- A folded steel cap, with a top and a front end 3 mm thick, holds a basketball rim. This piece closes its right side and braces the end against the top.
- Datum: the cap's front top edge, at its middle.
- Cap: 94 mm wide, top 192 mm long, end 78 mm high. The bend between them has an inside radius of 3 mm.
- A wooden bracket stands inside, its outer face 44.3 mm from the middle. The piece must fit between that and the cap's edge at 47 mm. The wood lies against the underside of the top and begins 13 mm behind the datum.
- Lock nuts sit behind the end, centred 25 mm from the middle, 8 mm across flats.
- Load: half of a 14.9 N m moment that bends the end toward the wall at its foot.
- It can only be joined to the cap from inside. Exposed edges can be touched.
- Quantity: one a year.

Only 2.7 mm is free between the bracket and the cap's edge, so this is a single sheet: 2 mm DC01, laser cut and bent, which leaves 0.7 mm to the wood.

The brace works hardest at the front. It is therefore a long triangle, 75 mm deep near the end and only 4 mm at the rear, 192 mm back. At its deep end 7.5 N m gives about 4 MPa, so the thickness is set by welding and handling, not by stress.

Its top edge butts under the cap's top for a weld along the whole length. Beside a square-edged bracket, a 2 mm fillet in the inside corner has only 0.7 mm: it would run 1.3 mm into the wood, and the cap wouldn't seat. The bracket's designer is therefore asked for a 3 mm chamfer along its top outer edge, cut before the cap goes on, which leaves about 1.2 mm to the weld. At the front a lap is folded inward and lies flat on the cap's end, which gives a second weld without a corner to fit. The lap reaches 14 mm in from the side, about 3 mm short of the nuts. It starts 7 mm below the top, clear of the cap's bend. The piece is tumbled first, because its edges can't be reached as well after welding.

The part in CadQuery (millimetres):

```python
"""Right cheek."""

import math
import cadquery as cq

CHEEK_T, NOSE_T = 2, 3  # gauges
CHEEK_BEND = 2 * CHEEK_T  # all sheet is bent to an inside radius of one thickness
NOSE_LENGTH = 192
NOSE_HEIGHT = 78
NOSE_HALF = 47
NOSE_LAP = 14

front = NOSE_T + CHEEK_BEND
bend_y = NOSE_HALF - CHEEK_BEND
lap_y = NOSE_HALF - NOSE_LAP
diagonal = math.sqrt(0.5)

plate = (
    cq.Workplane("XZ", origin=(0, NOSE_HALF, 0))
    .polyline([
        (-front, -NOSE_T),
        (-NOSE_LENGTH, -NOSE_T),
        (-NOSE_LENGTH, -front),
        (-NOSE_LAP, -NOSE_HEIGHT),
        (-front, -NOSE_HEIGHT),
    ])
    .close()
    .extrude(CHEEK_T)
)

# The bend and its flange, seen from above
flange = (
    cq.Workplane("XY", origin=(0, 0, -NOSE_HEIGHT))
    .moveTo(-front, NOSE_HALF)
    .threePointArc(
        (-front + CHEEK_BEND * diagonal, bend_y + CHEEK_BEND * diagonal),
        (-NOSE_T, bend_y),
    )
    .lineTo(-NOSE_T, lap_y)
    .lineTo(-NOSE_T - CHEEK_T, lap_y)
    .lineTo(-NOSE_T - CHEEK_T, bend_y)
    .threePointArc(
        (-front + CHEEK_T * diagonal, bend_y + CHEEK_T * diagonal),
        (-front, NOSE_HALF - CHEEK_T),
    )
    .close()
    .extrude(NOSE_HEIGHT - front)
)

result = plate.union(flange)
```
